Design the pin that joins a connecting rod to its crank in a miniature flapping drive.

Measure from the crank's rear face. The crank is glass-filled nylon, 1.2 mm thick, with a 0.89 mm through bore. Ahead of it runs the acetal rod, 0.9 mm thick with a 1.26 mm bore. It needs about 0.15 mm of free play on each side and must not be able to slip off. The pin goes in from the front, through the rod, and nothing else can be fitted afterwards to secure it.

The rod pushes and pulls with up to 10 N across the pin, 16 times a second, in grease. 30,000 a year.

Everything has to be done by one push from the front, so the pin has three steps: a knurled shank that grips the crank, a smooth journal for the rod, and a head that keeps the rod on.

The shank is 0.9 mm across and 1.2 mm long, as long as the bore. The model shows it plain, and 0.01 mm over the bore is too little to rely on: the knurl rolled on it must stand 0.08 mm larger, 0.98 mm across its crests, which still passes the rod's bore freely. The journal is 1.2 mm across, for 0.06 mm of running play. Its shoulder stops on the crank's face, so the journal's length of 1.2 mm sets the rod's play: 0.9 + 2 × 0.15. The head is 2.1 mm across and 0.4 mm thick, well over the rod's bore.

The rod's force acts 0.6 mm ahead of the shank. 10 N × 0.6 mm on a 0.9 mm section is 84 MPa, easy for stainless 304. Cold heading forms the steps without cutting, which suits a plain stepped pin at this volume. A chamfer leads the shank in.

The model, in build123d:

```python
"""Crank pin. A steel shoulder pin: its knurled shank is pressed into the crank, and its head keeps the rod on. The knurl is not drawn."""

from build123d import *

PLAY = 0.15  # end play between faces
LEAD = 0.15  # lead-in of bores and pegs
CRANK_PIN_D = 1.2
CRANK_T = 1.2
ROD_T = 0.9
CRANK_SHANK_D, CRANK_HEAD_D, CRANK_HEAD_T = 0.9, 2.1, 0.4


def peg(at, d, z0, z1, mode=Mode.ADD):
    """An upright round peg or hole from z0 to z1."""
    with Locations((*at, (z0 + z1) / 2)):
        Cylinder(d / 2, abs(z1 - z0), mode=mode)


head = CRANK_T + ROD_T + 2 * PLAY
with BuildPart() as part:
    peg((0, 0), CRANK_SHANK_D, 0, CRANK_T)
    chamfer(part.edges().group_by(Axis.Z)[0], LEAD)
    peg((0, 0), CRANK_PIN_D, CRANK_T, head)
    peg((0, 0), CRANK_HEAD_D, head, head + CRANK_HEAD_T)
    fillet(part.edges().group_by(Axis.Z)[-1], LEAD)

result = part.part
```
